The mast of a drone's satellite receiver is made of two plain rods, end to end. One part has to join them into a straight mast.

What it has to do:
- Hold two round rods of 4.0 mm, each 89 mm long, whose ends meet at the joint.
- Keep them in line, so that the receiver sits level.
- Carry 60 g, centred 96 mm above the joint, at 6 g in any direction.
- Stand up to rotor vibration and outdoor use.
- Add little mass, since it sits half way up a slender mast.

We need 300 a year.

The joint sees 0.06 x 9.81 x 6 = 3.5 N at 96 mm, or 0.34 N m. The rods themselves bear that at 54 MPa, so the sleeve mainly has to hold them straight.

It is 30 mm long, turned from aluminium and drilled 4.1 mm right through. One through bore puts both rods on the same axis, which two blind bores from opposite ends would not ensure. Each rod enters by 15 mm, almost four diameters, and has about 190 mm² for adhesive in the 0.1 mm of clearance.

The middle is 9 mm across, which leaves a wall of 2.45 mm where the rods meet and the sleeve alone carries the bending, at about 5 MPa. The last 3 mm at each end taper to 7 mm, where the rod already carries the load.

The model, in build123d:

```python
"""Mast sleeve."""

from build123d import *

MAST_ROD_D = 4
MAST_BORE = MAST_ROD_D + 0.1


def outline(points, plane=Plane.XY):
    """A closed sketch through (x, y) or (x, y, corner radius)."""
    with BuildSketch(plane) as sketch:
        with BuildLine():
            Polyline(*[p[:2] for p in points], close=True)
        make_face()
        for p in points:
            if len(p) > 2 and p[2]:
                fillet(sketch.vertices().sort_by_distance((p[0], p[1], 0))[0], p[2])
    return sketch.sketch


MAST_SLEEVE = [(MAST_BORE / 2, -15), (3.5, -15), (4.5, -12), (4.5, 12), (3.5, 15), (MAST_BORE / 2, 15)]
points = MAST_SLEEVE

with BuildPart() as body:
    revolve(outline(points, Plane.XZ), Axis.Z)

result = body.part
```
